The driven wheels of a toy mouse each have a rubber tyre on a hub that should look like a bright spoked rim.

Measure from the tyre's inboard side face, outboard positive.

- Tyre: 22 mm outside, 14.4 mm inside when relaxed, 6.5 mm wide. It is stretched on from the inboard side and must not creep off outward.
- Axle: 2 mm steel, knurled at its end, which lies at 5.5 mm. The hub is pushed on from outside and must find its own depth.
- The chassis face is at -0.5 mm and may be touched while running.
- The nearest outer shell wall is at 8 mm.
- One wheel may take the whole stall torque of 20 mN·m, and 25 N of load.
- The axle's end must not show or scratch.
- Indoor floors. Two per toy, 600,000 a year.

A blind bore answers two requirements: it ends at 5.5 mm, so the axle's end sets the depth, and 1.7 mm of cap hides the steel. The bore is 1.97 mm, a light 0.03 mm press that spares the plastic, while the knurl carries the torque.

The tyre seat is 15 mm across, so the 14.4 mm tyre is stretched by 0.6 mm. An outer lip of 16 mm stops it going outward; the inboard edge is tapered so that the tyre slides on.

A boss stands 0.25 mm proud of the tyre toward the chassis. It takes the side rub on a small radius and keeps the rubber clear.

Six windows leave six spokes in a 1.4 mm web near the outer face, where they are seen. Behind it, rim and boss are walls about 1.2 mm thick, which cool evenly. ABS moulds cleanly and takes silver paint; the bore is masked so that paint does not change the fit.

CAD program (CadQuery, mm):

```python
"""Hub."""

import math
import cadquery as cq

TYRE_WIDE = 6.5
TYRE_Y = 18
HUB_D = 15
HUB_LIP = 0.7
SPOKES = 6
AXLE_D = 2
AXLE_LONG = 47
HUB_GRIP = 0.03


def bore(d, z0, z1):
    """A bore with a lead-in at z0."""
    lead = math.copysign(0.25, z1 - z0)
    return (
        cq.Workplane("XZ")
        .polyline([(0, z0), (d / 2 + 0.2, z0), (d / 2, z0 + lead), (d / 2, z1), (0, z1)])
        .close()
        .revolve(360, (0, 0, 0), (0, 1, 0))
    )


HUB_BOSS, HUB_WEB = 0.25, (4.9, 6.3)  # the boss stands proud of the tyre toward the chassis; the spokes lie between these heights

face = TYRE_WIDE + HUB_LIP
rim = HUB_D / 2
part = (
    cq.Workplane("XZ")
    .polyline([
        (0, -HUB_BOSS), (2.1, -HUB_BOSS), (2.2, HUB_WEB[0]), (rim - 1.3, HUB_WEB[0]), (rim - 1.2, 0), (rim - 0.3, 0), (rim - 0.06, 0.5), (rim, TYRE_WIDE), (rim + 0.5, TYRE_WIDE),
        (rim + 0.4, face), (rim - 0.7, face), (rim - 2, HUB_WEB[1]), (2.8, HUB_WEB[1]), (1.2, face), (0, face),
    ])
    .close()
    .revolve(360, (0, 0, 0), (0, 1, 0))
)

window = (
    cq.Workplane("XY")
    .workplane(offset=HUB_WEB[0])
    .polyline([(3.1, -0.55), (5.6, -1.7), (5.6, 1.7), (3.1, 0.55)])
    .close()
    .extrude(3)
    .edges("|Z")
    .fillet(0.5)
)
for i in range(SPOKES):
    part = part.cut(window.rotate((0, 0, 0), (0, 0, 1), i * 360 / SPOKES))

result = part.cut(bore(AXLE_D - HUB_GRIP, -HUB_BOSS, AXLE_LONG / 2 - TYRE_Y))
```
